This is the outer half of a centrifuge's hinged lid, 3,000 a year. Datum: spindle axis and the lid's rim plane, front toward −y. It is screwed to an inner liner at (±108, −32) and (±71, 91) mm, on seats at height 15.5. The hinge axis is at y = 104, height 8; the hinges need a gap 138 mm wide and 17 mm high at the back, where the rotor's spent air also leaves. A steel lock strip, 4 mm thick and 10 mm wide, stands at y = −119, hangs 17 mm below the rim and has a 4 mm hole at height 6 for anchoring; it may be pulled down with 150 N. A magnet, 5 × 20 mm, lies level at height 8, 119.5 mm from the axis and 27° to the right of front. A 33 mm round view is wanted over the spindle; a clear window fills its hole, so that nothing can reach the spinning rotor, and the liner holds the window's flange, 38.6 mm across and 1.5 mm thick, up against the roof. Users lift the lid by its front edge with gloved fingers, and wipe it with ethanol.

The lid is tugged, dropped shut and wiped, so I choose PC-ABS for toughness and mould it as a dome with 2.5 mm walls, 37 mm high.

The steel strip is moulded in, inside a block that leaves 2.75 mm of plastic on each face. Plastic fills the strip's hole and keys it. Under 150 N that 4 mm plug is sheared at two faces: 150 / (2 × 12.6) = 6 MPa, so no screw is needed.

For gloved fingers a rounded tab, 4.5 mm high, stands 6.5 mm out from the front edge and is hollowed 2 mm from below, which avoids a thick lump. Four bosses, 6 mm at the tip, come down to the liner's seats. Three thin ribs cradle the magnet, which is glued in from below.

The back has a drafted opening for the hinges, and the roof a 33 mm hole over the spindle.

The part in CadQuery (millimetres):

```python
"""Lid shell."""

from math import cos, radians, sin, tan
import cadquery as cq

DRAFT = 1
SHUT_OFF = 4
ROOT_R = 0.8
HINGE_Y = 104
LID_R, LID_Y, LID_H, LID_WALL, HOOD_W, HOOD_LEAN = 120.5, -10, 37, 2.5, 160, 13
DOME = [(0, 0, 83), (2.6, 20, 83), (4.3, 25.3, 60), (8.8, 30, 33), (14.8, 32.2, 8), (50, 35.7, 4), (85, LID_H, 0)]  # inset, height, slope
DOME_LEAN, DOME_OVAL = 0.23, 0.15
TAB_Y = LID_Y - LID_R + 18
LINER_TOP = 15.5
SIGHT_D = 33
LID_SCREWS = [(s * x, y) for x, y in ((108, -32), (71, 91)) for s in (1, -1)]
END_POST_X = 62
END_POST_W = 10
STRIKER_Y, STRIKER_W, STRIKER_T, STRIKER_OUT = -119, 10, 4, 17
STRIKER = cq.Plane(origin=(-STRIKER_T / 2, STRIKER_Y, -STRIKER_OUT), xDir=(0, 1, 0), normal=(1, 0, 0)).location
REED_ANGLE = 27
MAGNET_D = 5
MAGNET_L = 20
MAGNET = cq.Location((0, 0, 0), (0, 0, 1), REED_ANGLE) * cq.Location((0, -119.5, 8))


def peg(x, y, d, tip, root, draft=0.5):
    """A boss or cored hole, d across at its tip, that widens toward its root."""
    length = abs(root - tip)
    cone = cq.Solid.makeCone(
        d / 2, d / 2 + length * tan(radians(draft)), length, cq.Vector(x, y, tip), cq.Vector(0, 0, root - tip)
    )
    return cq.Workplane(obj=cone)


def block(x, y, width, depth, tip, root, draft=DRAFT):
    """The same for a rib or slot."""
    grow = 2 * abs(root - tip) * tan(radians(draft))
    return (
        cq.Workplane("XY", origin=(x, y, tip))
        .rect(width, depth)
        .workplane(offset=root - tip)
        .rect(width + grow, depth + grow)
        .loft(ruled=True)
    )


def skin(*bands):
    """A solid from bands of rings: smooth within a band, creased between bands."""
    faces = [face for band in bands for face in cq.Solid.makeLoft(band).Faces() if face.geomType() != "PLANE"]
    ends = [cq.Face.makeFromWires(ring) for ring in (bands[0][0], bands[-1][-1])]
    return cq.Solid.makeSolid(cq.Shell.makeShell(faces + ends)).fix()


def dome(inset=0):
    """The lid's form: a dome that leans back, and a hood over the hinges."""
    rows = [(LID_R - step - inset * sin(radians(slope)), z - inset * cos(radians(slope))) for step, z, slope in DOME]
    rings = [
        cq.Wire.makeEllipse(
            r,
            r - DOME_OVAL * max(z, 0),
            cq.Vector(0, LID_Y + DOME_LEAN * z, z),
            cq.Vector(0, 0, 1),
            cq.Vector(1, 0, 0),
        )
        for r, z in rows
    ]
    lean = radians(HOOD_LEAN)
    back = cq.Plane(origin=(0, HINGE_Y + 3 - inset, 0), xDir=(1, 0, 0), normal=(0, cos(lean), sin(lean)))
    form = (
        block(0, 60, HOOD_W - 2 - 2 * inset, 120, LID_H - 3.5 - inset, -inset, 1.5)
        .edges(">Z and |Y")
        .fillet(4 - inset)
        .union(skin(rings[:2], rings[1:5], rings[4:]))
        .cut(cq.Workplane(back).rect(400, 400).extrude(100))
    )
    if inset:
        form = form.faces(">Y").edges("not <Z").fillet(LID_WALL / 2)
    return form


def hinge_opening():
    """In the back of the shell, for the hinges and the spent air."""
    return block(0, HINGE_Y + 3, 2 * END_POST_X + END_POST_W + 4, 20, LINER_TOP + 2, -1, SHUT_OFF)


def make_striker():
    half = STRIKER_W / 2
    corners = [(-half, 0, 1.5), (half, 0, 1.5), (half, 41, 0.8), (half - 2, 41, 0.8), (-half, 23, 3)]
    striker = cq.Workplane("XY").polyline([(x, y) for x, y, _ in corners]).close().extrude(STRIKER_T)
    for x, y, radius in corners:
        striker = striker.edges(cq.selectors.NearestToPointSelector((x, y, STRIKER_T / 2))).fillet(radius)
    window = cq.Workplane("XY").center(0, 7.5).rect(4, 9).extrude(STRIKER_T).edges("|Z").fillet(0.5)
    key = cq.Workplane("XY").center(0, 23).circle(2).extrude(STRIKER_T)  # the plastic keys through it
    return striker.cut(window).cut(key)


roof, within, cavity = LID_H - LID_WALL, dome(LID_WALL / 2), dome(LID_WALL)

bosses = block(0, STRIKER_Y - 4, STRIKER_T + 5.5, STRIKER_W + 12, 1, roof, 0.5)
for x, y in LID_SCREWS:
    bosses = bosses.union(peg(x, y, 6, LINER_TOP, roof))
bosses = bosses.intersect(within)

# for the magnet
cradle = block(0, -1.2, 1.5, MAGNET_D + 5.5, 0, roof, 0.5)
for x in (-7, 7):
    cradle = cradle.union(block(x, -1.2, 1.5, MAGNET_D + 5.5, 0, roof, 0.5))
cradle = cradle.cut(cq.Workplane("YZ").circle(MAGNET_D / 2 + 0.05).extrude(MAGNET_L / 2, both=True))
cradle = cq.Workplane(obj=cradle.val().moved(MAGNET)).intersect(within)

lining = cavity.shells().val()


def at_root(edge):
    """Whether a boss meets the inside of the shell here, above the striker boss's lower end."""
    middle = edge.positionAt(0.5)
    point = cq.Vertex.makeVertex(*middle.toTuple())
    return middle.z > 2 and point.distance(lining) < 0.01 and point.distance(bosses.val()) < 0.01


# lifting tab, hollow below
shell = cq.Workplane(obj=cq.Solid.makeCone(24.5, 24, 4.5, cq.Vector(0, TAB_Y, 0))).edges(">Z").fillet(2.5)
shell = shell.cut(peg(0, TAB_Y, 43, 2, 0, 14).cut(peg(0, LID_Y, 2 * LID_R + 0.4, -1, 3)))
shell = shell.union(dome()).cut(cavity).union(bosses)
shell = shell.edges().filter(at_root).fillet(ROOT_R)
shell = shell.union(cradle).cut(hinge_opening()).cut(peg(0, 0, SIGHT_D, roof - 1, LID_H + 1))
for x, y in LID_SCREWS:
    shell = shell.cut(peg(x, y, 2.2, LINER_TOP + (14 if y > 0 else 8), LINER_TOP))
shell = shell.cut(cq.Workplane(obj=make_striker().val().moved(STRIKER)))

result = shell
```
